This tube forms the slim front of a hand riveter. It carries the nosepiece, houses the moving jaw case and passes the riveting force to the tool's body. Distances run back from its front face.

- Nosepiece: M8 × 1, screwed in from the front; its 11 mm hexagon bears on the front face.
- Jaw case: 15.5 mm across, 40.5 mm long, tapering to 13.5 mm at its front end. That end stands at 8.5 mm and moves back 12.7 mm.
- Body: M20 × 1 internal thread from 55 to 79 mm. A lock nut 5.5 mm thick lies against the body's front.
- The depth in the body is set by hand, then locked.
- The front 40 mm must enter a channel 25 mm wide.
- Thrust along the axis: 14.6 kN at most, the 14 kN pull on the stem and the arm's 0.6 kN push.
- Outdoor use, oiled; 8,000 a year.

The jaw case sets the inside and the channel the outside. A 16 mm bore gives the case 0.25 mm all round, and an outside of 21 mm leaves a 2.5 mm wall.

The weakest section is the relief of the M20 thread: π/4 × (18.6² − 16²) = 71 mm², so 14.6 kN gives 206 MPa. Tempered 42CrMo4 bar carries that without later hardening. The piece is turned, front first, and blackened.

The front wall is 6 mm deep at the M8 thread. The nosepiece's shoulder takes the thrust, so the thread can be that short. The bore ends in the drill's own 140° point, which stays 1.4 mm clear of the case.

A knurled band, 22 mm across and from 31 to 48 mm, lets fingers set the depth. Behind it the thread runs to 76 mm, 21 mm into the body. The tip tapers to 13 mm to meet the small hexagon.

The model, in CadQuery:

```python
"""Nose sleeve."""

from math import radians, tan
import cadquery as cq

NOSE_THREAD = 8
SLEEVE_THREAD = 20
RELIEF_W = 1.5
RELIEF_DEPTH = 0.7
SLEEVE_D = 21
SLEEVE_TIP_D = 13
SLEEVE_TAPER = 4
KNURL_D, KNURL_FROM, KNURL_TO = 22, 31, 48  # knurled band for the fingers, drawn smooth
SLEEVE_L, SLEEVE_BORE, DRILL_POINT = 76, 16, 140
SLEEVE_WALL = 6  # short, so that a mandrel reaches the jaws: the nosepiece's shoulder takes the load, not its thread


def slope(angle):
    return tan(radians(angle))


def turned(outline):
    """Revolves (diameter, z) points about z."""
    section = cq.Workplane("XZ").polyline([(d / 2, z) for d, z in outline]).close()
    return section.revolve(360, (0, 0, 0), (0, 1, 0))


def spigot(d, shoulder, end):
    """Outline of an outside thread, from its shoulder through the relief to the chamfered end."""
    way, root = (1 if end > shoulder else -1), d - 2 * RELIEF_DEPTH
    return [(root, shoulder), (root, shoulder + way * RELIEF_W), (d, shoulder + way * (RELIEF_W + RELIEF_DEPTH)), (d, end - way * RELIEF_DEPTH), (root, end)]


SLEEVE_OUTSIDE = [(SLEEVE_TIP_D, 0), (SLEEVE_D, SLEEVE_TAPER), (SLEEVE_D, KNURL_FROM), (KNURL_D, KNURL_FROM), (KNURL_D, KNURL_TO), *spigot(SLEEVE_THREAD, KNURL_TO, SLEEVE_L)]

floor = SLEEVE_WALL + (SLEEVE_BORE - NOSE_THREAD) / 2 / slope(DRILL_POINT / 2)
sleeve = turned([*SLEEVE_OUTSIDE, (SLEEVE_BORE, SLEEVE_L), (SLEEVE_BORE, floor), (NOSE_THREAD, SLEEVE_WALL), (NOSE_THREAD, 0)])

result = sleeve
```
